- This wall closes the rear of a robot's battery box, carries the lid's hinge, and takes a lifting handle.
- Datum: underside of the box at mid-width, on the wall's outer face; y across, z up, mm.
- The box is a folded channel: sides 234 apart inside, floor top at z 3, lips from z 91 to 94 with 180 between them, inner bend radius 4.
- Screws come through the sides: M4, 14 in from the outer face, z 21 and 73.
- Hinge: M3 × 5 through a 2 mm leaf, at y ±60, z 80. Its moving leaf, 150 long, crosses the wall's top with its underside at z 93.4. Foam tape squeezed to 1.4 must fit under and beside it.
- Handle: M5 at y ±36, z 30 and 48. Lifting puts 206 N upward, 63 outside the wall.
- Rain must run off. Yearly need: 60.

A flat wall with two flanges is enough: the flanges take the side screws and stiffen the wall against the handle's 206 × 0.063 = 13 N m. I make it from 3 mm 5052, laser-cut, folded and powder coated.

The flanges are 22 mm deep, and run only from z 7.5 to 86.5, because the box's own bends lie in the corners above and below. The web between them reaches from z 3.2 to 90.8. A tongue 179 mm wide rises on between the lips to z 94, so that the tape finds one level edge.

That edge is cut down by 2 mm over 152.8 mm. The hinge's leaf passes there with 1.4 mm below it and at each end, just the squeezed tape.

The M3 threads are cut in the sheet: six turns in 3 mm, and the screws reach no further. Handle and side screws get clinch nuts, which bear more load than threads in thin aluminium.

Above and below each flange a corner of about 8 × 4.5 mm stays open into the box, and would let rain in. Once the wall is screwed in, I have all four corners filled with sealant through the sheet's full 3 mm, and the slits along the floor and the lips too. The groove between each flange's bend and the box's side is filled from corner to corner, or rain would run down it and in behind the sealant. On top it is wiped flush, so that the tape still lies level.

The wall is folded to 233.5 mm over the flanges. The sides leave 234, but powder on wall and box takes some 0.3 mm of that, and a wall of the full width would jam. The screws draw the sides against it.

The part in CadQuery (millimetres):

```python
"""Tail panel."""

import cadquery as cq

SHEET, BEND_R, FLANGE = 3, 4, 22
BEND = SHEET + BEND_R
BOX_W = 240
BOX_H = 94
BOX_LIP = 30
CORNER_SCREW = 14
CORNER_Z = (21, 73)
DOOR_RISE = 1.4
HINGE_HALF = 75
LEAF_T = 2
CLINCH = {4: (5.4, 7.9), 5: (6.4, 8.7)}  # self-clinching nuts: hole, body
NUT_HOLE = CLINCH[4][0]


def block(x0, x1, y0, y1, z0, z1):
    return cq.Workplane("XY", origin=(x0, y0, z0)).box(x1 - x0, y1 - y0, z1 - z0, centered=False)


def panel(width, z0, z1, flange_z0, flange_z1, screws):
    """A wall that faces -x, with two flanges that take clinch nuts."""
    y = width / 2 - SHEET - 0.25  # room for the powder on wall and box
    outside = block(0, FLANGE, -y, y, flange_z0, flange_z1).edges("|Z and <X").fillet(BEND)
    inside = block(SHEET, FLANGE, SHEET - y, y - SHEET, flange_z0, flange_z1).edges("|Z and <X").fillet(BEND_R)
    nut_holes = cq.Workplane("XZ").pushPoints(screws).circle(NUT_HOLE / 2).extrude(y, both=True)
    return (
        outside.cut(inside)
        .union(block(0, SHEET, BEND + 0.5 - y, y - BEND - 0.5, z0, z1))  # sealant fills the corners beside it, the grooves along the bends, and the slits
        .cut(nut_holes)
    )


def end_wall(width, rise=SHEET):
    """Between the shell's lips it rises to the lid."""
    z, y = BOX_H - SHEET - 0.2, width / 2 - BOX_LIP - 0.5
    wall = panel(width, SHEET + 0.2, z, BEND + 0.5, BOX_H - BEND - 0.5, [(CORNER_SCREW, z) for z in CORNER_Z])
    return wall.union(block(0, SHEET, -y, y, z - 1, z + rise))


HINGE_SCREWS = [(-60, BOX_H - 14), (60, BOX_H - 14)]
HANDLE_SCREWS = [(y, z) for y in (-36, 36) for z in (30, 48)]

wall = (
    end_wall(BOX_W, SHEET + 0.2)
    .cut(block(0, SHEET, -HINGE_HALF - DOOR_RISE, HINGE_HALF + DOOR_RISE, BOX_H - LEAF_T, BOX_H))  # the tape follows the hinge's leaf into this step
    .cut(cq.Workplane("YZ").pushPoints(HINGE_SCREWS).circle(3 / 2).extrude(SHEET))
    .cut(cq.Workplane("YZ").pushPoints(HANDLE_SCREWS).circle(CLINCH[5][0] / 2).extrude(SHEET))
)

result = wall
```
